Peroxide solution, 1 to 20 g/min, has to drip into a ring-shaped channel of a vaporizer at 150 °C; this part carries it there from a plastic elbow. The elbow's ferrule grips tube of 2.4 mm outside diameter, over a depth of 21 mm outward from the elbow's seat. Measured inward from the same seat along the tube's axis, the channel lies between 27 and 40 mm. Its floor is 9 mm below the axis, and a rib in front of it ends 4 mm below. The pump's line trips at 1 bar. 120 a year are needed.

The ferrule fixes the outside at 2.4 mm. What is left to choose is wall, length and material.

Hot 35 % peroxide calls for stainless 316. A wall of 0.4 mm stands the ferrule's grip and leaves a 1.6 mm bore. At 20 g/min the liquid moves at about 0.15 m/s and loses roughly 100 Pa over the length, nothing beside the 1 bar trip. The tube holds only 0.11 ml, so little is left to dribble after the pump stops.

It reaches 33 mm inward, near the channel's middle, with 6 to 7 mm to either wall. Its underside passes 2.8 mm above the rib. With 21 mm in the elbow it is 54 mm long. It is sawn square at both ends, so it can go in either way round.

CAD program (FreeCAD, mm):

```python
"""Lance. Its inner end lies at z = 0 and the elbow's seat at z = 33; z points outward, into the elbow."""

import FreeCAD as App
import Part
from FreeCAD import Vector

LANCE_D, LANCE_WALL, LANCE_IN, LANCE_OUT = 2.4, 0.4, 33, 21


def disc(d, z0, z1):
    return Part.makeCylinder(d / 2, z1 - z0, Vector(0, 0, z0))


d = LANCE_D
thickness = LANCE_WALL
length = LANCE_IN + LANCE_OUT

tube = disc(d, 0, length).cut(disc(d - 2 * thickness, 0, length))

result = tube
Part.show(result)
```
